- Hinge axis of a robot's folding mast, which tilts by 90 degrees. The shaft stands still and the mast turns on it.
- Datum: the robot's centre plane, distances along the axis.
- Two fixed pedestals, each 26 mm wide, centred at ±126, bore 12.03 mm. M5 set screws from above and from behind must keep the shaft from turning or sliding.
- Two mast leaves, each 35.6 mm wide, centred at ±94, with polymer bushes of 12 mm bore.
- An angle sensor's hub clamps on the right end, from 149 to 186.
- A jammed mast puts about 8 kN on each leaf.
- The shaft is pushed in from one side during assembly. Outdoors, wet. One per robot, 50 a year.

Bending beside the pedestals sets the material. From the middle of a leaf to the pedestal's inner face is 113 - 94 = 19 mm, so 8 kN gives 152 N m. On a 12 mm shaft that is about 900 MPa. Mild or stainless bar would bend; quenched and tempered 42CrMo4 only begins to yield near 900 MPa at this size, so a jam takes it to its limit.

I buy the bar ground, because the bushes need a smooth, true surface, and only face and chamfer its ends on the lathe. The 0.5 mm chamfers lead it through the bores. It runs from -142 to 186, so it stands 3 mm out of the left pedestal and fills the sensor's hub on the right.

Four flats, 8 mm long and 0.5 mm deep, are milled at ±126: two on top for the upper set screws, and two facing the rear for the rear ones. They lock the shaft, and any burr from these screws stays below the full diameter. Without flats the screws would bear on the full diameter, and in a bore only 0.03 mm larger their burrs could jam the shaft when it is drawn out. Chemical nickel plating protects it from rust; it grows evenly, where an electroplated layer would thicken toward the ends and could jam in the bores. Outdoors it takes a layer of 25 µm, which adds 0.05 mm to the diameter, more than the 0.03 mm of play in the pedestals. So I order the bar ground to between 11.94 and 11.95 mm, and plated it comes to between 11.99 and 12 mm.

The part in FreeCAD (millimetres):

```python
"""Hinge shaft."""

import FreeCAD as App
import Part
from FreeCAD import Vector

SIDES = (1, -1)  # right, left
LEAD = 0.5  # lead-in chamfer
SHAFT_D = 12
HINGE_SHAFT = (-142, 186)
SHAFT_FLAT = (8, 0.5)
PEDESTAL_X = 126


def block(xs, ys, zs):
    corner = Vector(min(xs), min(ys), min(zs))
    return Part.makeBox(*(abs(b - a) for a, b in (xs, ys, zs)), corner)


shaft = Part.makeCylinder(SHAFT_D / 2, HINGE_SHAFT[1] - HINGE_SHAFT[0], Vector(0, 0, HINGE_SHAFT[0]))
shaft = shaft.makeChamfer(LEAD, [e for e in shaft.Edges if isinstance(e.Curve, Part.Circle)])

for s in SIDES:  # flats for the upper and the rear set screws; y points up, x forward
    along = [s * PEDESTAL_X + e * SHAFT_FLAT[0] / 2 for e in SIDES]
    shaft = shaft.cut(block((-SHAFT_D, SHAFT_D), (SHAFT_D / 2 - SHAFT_FLAT[1], SHAFT_D), along))
    shaft = shaft.cut(block((-SHAFT_D, SHAFT_FLAT[1] - SHAFT_D / 2), (-SHAFT_D, SHAFT_D), along))

result = shaft
Part.show(result)
```
